- Fixed part of a drone's rotor motor, which hangs under the arm with its output downward.
- Datum: rotor axis; z = 0 at the arm's middle, up positive; mm.
- Mount above: flat face at z = -28, four M3 screws on a 25 circle at 45°. Phase leads pass up at x = 15.
- Two bearings, 15 outside and 5 wide, occupy z = -52 to -47 and z = -36 to -31. The lower one takes 40 N of lift upward. The upper one must float on a wave spring that is 0.6 high when fitted.
- Stator: 19 bore, z = -47.5 to -38.5, bonded on; up to 1.6 N m.
- The rotating ring is 67 across and its top is at z = -36.3.
- The windings need air. Rain gets in and must get out.
- 32,000 a year.

Bearings and stator must share one axis, or the air gap runs out of true. I put all three seats on one tube, cast with the mounting plate in A380 and then turned.

The lower seat is 14.984 mm, a press fit, with a shoulder above it that takes the 40 N of lift. The upper seat is 15.01 mm, so its bearing slides, and a step 0.6 mm below it holds the wave spring. Outside, the tube is 18.94 mm for the stator's bond and steps out above to set its height. At peak torque the bond sees only 1.6/0.0095 = 168 N over about 540 mm², or 0.3 MPa.

The plate is 66 mm across. Twelve openings let air through where the mount leaves them clear, and a slot passes the phase leads. A rim reaches down to z = -35.5, 0.8 mm above the turning ring, and shields the gap. Four bosses give the M3 threads 7.5 mm of depth.

The part in FreeCAD (millimetres):

```python
"""Motor base. A vented plate with the tube that carries both bearings and the stator."""

import math
import FreeCAD as App
import Part
from FreeCAD import Vector

STOCK = 0.5
MOUNT_BOTTOM = -28
LEAD_X = 15  # the phase leads' way through the mount's floor
BEARING_D = 15
BEARING_W = 5
STATOR_BORE = 19
MOTOR_SCREWS = [(12.5 * math.cos(a), 12.5 * math.sin(a)) for a in (math.radians(45 + 90 * k) for k in range(4))]
BEARINGS_Z = (-36, -52)
STACK_Z = (-47.5, -38.5)
STATOR_SEAT = STATOR_BORE - 0.06
BEARING_SEAT, SLIDING_SEAT, PRELOAD_GAP = BEARING_D - 0.016, BEARING_D + 0.01, 0.6  # the lower bearing takes the lift; the upper one floats on a wave spring
X = Vector(1, 0, 0)
Z = Vector(0, 0, 1)


def sin(degrees):
    return math.sin(math.radians(degrees))


def cos(degrees):
    return math.cos(math.radians(degrees))


def tan(degrees):
    return math.tan(math.radians(degrees))


def outline(corners, inset=0):
    """A closed wire through corners (x, y) or (x, y, radius), moved inward by inset."""
    points = [Vector(c[0], c[1], 0) for c in corners]
    hand = math.copysign(1, sum(a.cross(b).z for a, b in zip(points, points[1:] + points[:1])))
    turns = []
    for k, corner in enumerate(corners):
        into = (points[k] - points[k - 1]).normalize()
        out = (points[(k + 1) % len(points)] - points[k]).normalize()
        mitre = Z.cross(into + out) * (1 / (1 + into.dot(out)))
        tip, side = points[k] + mitre * (inset * hand), math.copysign(1, into.cross(out).z)
        if len(corner) > 2 and corner[2]:
            radius = max(corner[2] - inset * side * hand, 0.3)
            centre = tip + mitre * (radius * side)
            turns.append([centre - way * (radius * side) for way in (Z.cross(into), Vector(mitre).normalize(), Z.cross(out))])
        else:
            turns.append([tip])
    edges = []
    for turn, following in zip(turns, turns[1:] + turns[:1]):
        if len(turn) > 1:
            edges.append(Part.Arc(*turn).toShape())
        edges.append(Part.LineSegment(turn[-1], following[0]).toShape())
    return Part.Wire(edges)


def rect(x0, x1, y0, y1, radius=0):
    return [(x0, y0, radius), (x1, y0, radius), (x1, y1, radius), (x0, y1, radius)]


def oblong(length, width, at=(0, 0)):
    radius = min(length, width) / 2 - 0.1
    return rect(at[0] - length / 2, at[0] + length / 2, at[1] - width / 2, at[1] + width / 2, radius)


def spun(corners, angle):
    return [(c[0] * cos(angle) - c[1] * sin(angle), c[0] * sin(angle) + c[1] * cos(angle), *c[2:]) for c in corners]


def drafted(corners, z0, z1, draft=1):
    """The outline drawn from z0 to z1, narrowing by the draft."""
    ends = [outline(corners, abs(z - z0) * tan(draft)).translated(Vector(0, 0, z)) for z in (z0, z1)]
    return Part.makeLoft(ends, True, True)


def peg(at, d, z0, z1, draft=0):
    """A round from z0 down to z1, d across at z0, narrowing by the draft."""
    foot, height = Vector(at[0], at[1], z1), z0 - z1
    if draft:
        return Part.makeCone(d / 2 - height * tan(draft), d / 2, height, foot)
    return Part.makeCylinder(d / 2, height, foot)


def turned(profile):
    """A closed profile of corners (radius, z), revolved about the z axis."""
    face = Part.Face(outline(profile)).rotated(Vector(0, 0, 0), X, 90)
    return face.revolve(Vector(0, 0, 0), Z, 360)


cast = False

stock, top, (upper, lower) = STOCK * cast, MOUNT_BOTTOM, BEARINGS_Z
seat, sliding, tube, lean, shoulder = BEARING_SEAT / 2 - stock, SLIDING_SEAT / 2 - stock, STATOR_SEAT / 2 + stock, 0.3 * cast, upper - PRELOAD_GAP + stock

part = turned([(0, top + stock), (30.5, top + stock), (33 + stock, top - 3), (33 + stock + lean, top - 7.5), (31.4, top - 7.5), (31.2, top - 3.8, 1), (29.6, top - 2.2, 1), (10.9, top - 2.2, 1),
               (10.5, STACK_Z[1] - stock), (tube + lean, STACK_Z[1] - stock), (tube, lower + 0.4), (tube - 0.4, lower - stock), (0, lower - stock)])
part = part.fuse([peg(at, 7, top - 1, top - 7.5, 2) for at in MOTOR_SCREWS]).removeSplitter()
part = part.cut(turned([(0, top + 1), (sliding, top + 1), (sliding - lean, shoulder), (6.3, shoulder), (6, lower + BEARING_W - stock), (seat - lean, lower + BEARING_W - stock), (seat, lower - 1), (0, lower - 1)])).removeSplitter()

vents = [spun([(21, -3.6, 1.5), (28.5, -5.6, 1.5), (28.5, 5.6, 1.5), (21, 3.6, 1.5)], 30 * k + 15) for k in range(12)]
part = part.cut([drafted(corners, top + 1, top - 2.3, 3) for corners in vents + [oblong(6.6, 13, (LEAD_X, 0))]]).removeSplitter()
if not cast:
    part = part.cut([peg(at, 3, top, top - 7.5) for at in MOTOR_SCREWS]).removeSplitter()

result = part
Part.show(result)
```
